- Use: sheets of the rotor core of a ten-pole servo motor, stacked 80 mm long on the shaft. 1,920,000 a year.
- Shaft: 32 mm seat with a keyway 5 mm wide, its floor 13.5 mm from the axis.
- Magnets: two rows of ten, each row 40 mm long, bonded on the outside at a radius of 36 mm. The gaps between neighbours are 1.4 mm wide. The second row must stand 3° round from the first, to cancel cogging.
- Torque: 28.75 N m peak, both ways. Speed: up to 4,500 rpm.
- The sheets should reach the shaft as two solid packs that lie flat against each other.
- Low inertia is welcome.

Two rows 3° apart suggest two different sheets. One is enough if the magnets' places stand 1.5° off the key: a pack turned over is then 1.5° off the other way. That saves a second die.

The sheet is M400-50A, 0.5 mm thick, stamped in a progressive die. It is 72 mm across, with ten ribs 1.2 mm wide and 0.8 high that place the magnets.

A tab in the bore runs in the keyway. At peak torque it bears about 1,920 N over 80 mm of stack and 1.6 mm of flat height, some 15 MPa. The bore is 32.04 mm, which leaves room for a thin film of retaining compound.

Six holes of 9 mm take out weight. Three pegs of 3 mm between them clinch the sheets into a pack. When the second pack is turned over, its holes face the first pack's pegs, so the packs meet flat.

CAD program (CadQuery, mm):

```python
"""Rotor lamination."""

import math
import cadquery as cq

LAM_T = 0.5
INTERLOCK_H = 0.3
POLES, SKEW, CORE_D, CORE_SEAT_D = 10, 3, 72, 32
BOND = 0.02
RIB_W, RIB_H, TAB_W, TAB_DEPTH = 1.2, 0.8, 5, 2.5
LIGHTENING, LIGHTENING_D, LIGHTENING_PCD, LIGHTENING_START = 6, 9, 49, 15
ROTOR_INTERLOCKS, ROTOR_INTERLOCK_D = 3, 3


def polar(radius, angle):
    return radius * math.cos(math.radians(angle)), radius * math.sin(math.radians(angle))


def circle_of(pcd, count, start=0):
    return [polar(pcd / 2, start + 360 * k / count) for k in range(count)]


LIGHTENING_HOLES = circle_of(LIGHTENING_PCD, LIGHTENING, LIGHTENING_START)
ROTOR_PEGS = circle_of(LIGHTENING_PCD, ROTOR_INTERLOCKS, LIGHTENING_START + 180 / LIGHTENING)


def interlocks(places, d, z):
    """Half-sheared pegs, which lock each sheet into the pits of the next."""
    return cq.Workplane("XY", origin=(0, 0, z)).pushPoints(places).circle(d / 2).extrude(INTERLOCK_H)


def rotor_outline():
    """The ribs part the magnets; they stand half the skew off the key, so that a lamination turned over gives the second row."""
    rib = cq.Workplane("XY").rect(2 * RIB_H, RIB_W).extrude(LAM_T).edges("|Z").fillet(0.3).val()
    ribs = (
        cq.Workplane("XY")
        .polarArray(CORE_D / 2, 90 + SKEW / 2, 360, POLES)
        .eachpoint(lambda loc: rib.moved(loc))
    )
    return cq.Workplane("XY").circle(CORE_D / 2).extrude(LAM_T).union(ribs)


def rotor_bore():
    tab = (
        cq.Workplane("XY")
        .center(0, CORE_SEAT_D / 2)
        .rect(TAB_W - 0.06, 2 * (TAB_DEPTH - 0.3))
        .extrude(LAM_T)
        .edges("|Z")
        .fillet(0.4)
    )
    return cq.Workplane("XY").circle(CORE_SEAT_D / 2 + BOND).extrude(LAM_T).cut(tab)


lightening = cq.Workplane("XY").pushPoints(LIGHTENING_HOLES).circle(LIGHTENING_D / 2).extrude(LAM_T)

# The pegs of a pack's last sheet stand in the other pack's lightening holes
result = (
    rotor_outline()
    .cut(rotor_bore())
    .cut(lightening)
    .union(interlocks(ROTOR_PEGS, ROTOR_INTERLOCK_D, LAM_T))
    .cut(interlocks(ROTOR_PEGS, ROTOR_INTERLOCK_D, 0))
)
```
